A 1.9 m conveyor overhangs its stand far to both sides, and four of these posts hold its 30 mm wide rails 70 mm above a flat base plate. Each post is tied by two cast corner brackets 28 mm wide, one standing on the base against one side face and one hanging from the rail against the opposite face, whose M6 clearance holes lie 17.5 and 42.5 mm from the post's near end. When someone leans on the conveyor's end, one post is pressed with up to 1,600 N and another pulled with up to 1,250 N; 800 posts are needed a year, for indoor use.

The post needs square ends, the right length and something for the brackets' M6 screws to grip. A 30 x 30 mm slotted profile in 6063-T6 brings the last with it. Hammer nuts sit in its 8 mm slots on any face, so no hole is drilled, and the brackets can slide along the post until they lie flat.

The part is therefore one saw cut, 70 mm long, and all four are alike. They are anodised black after sawing.

Strength is no concern. The section keeps about 400 mm2 of metal, so 1,600 N presses it with 4 N/mm2. The pull of 1,250 N is held by friction under two screws at each end, which must clamp with about 4.2 kN each at a friction of 0.15. A solid block would be stiffer, but it would need four threads on two faces, and those would fix the brackets' places.

CAD program (FreeCAD, mm):

```python
"""Upright."""

import FreeCAD as App
import Part
from FreeCAD import Vector

UP = Vector(0, 0, 1)
PROFILE, SLOT_W, SLOT_LIP, SLOT_ROOM, SLOT_DEEP, SLOT_FLOOR, CORE = 30, 8.2, 2.1, 16.5, 9, 8.6, 6.8  # slot 8, series 30
UPRIGHT_H = 70

half, floor = PROFILE / 2, PROFILE / 2 - SLOT_DEEP
knee = floor + (SLOT_ROOM - SLOT_FLOOR) / 2
flank = [(SLOT_FLOOR / 2, floor), (SLOT_ROOM / 2, knee), (SLOT_ROOM / 2, half - SLOT_LIP), (SLOT_W / 2, half - SLOT_LIP), (SLOT_W / 2, half + 1)]
outline = flank + [(-x, y) for x, y in flank[::-1]]
points = [Vector(x, y, 0) for x, y in outline]
slot = Part.Face(Part.makePolygon(points + points[:1])).extrude(UP * UPRIGHT_H)
slots = [slot.rotated(Vector(0, 0, 0), UP, a) for a in (0, 90, 180, 270)]

upright = Part.makeBox(PROFILE, PROFILE, UPRIGHT_H, Vector(-half, -half, 0))
corners = [e for e in upright.Edges if e.BoundBox.ZLength > UPRIGHT_H / 2]
upright = upright.makeFillet(2, corners)
upright = upright.cut(slots + [Part.makeCylinder(CORE / 2, UPRIGHT_H)])

result = upright
Part.show(result)
```
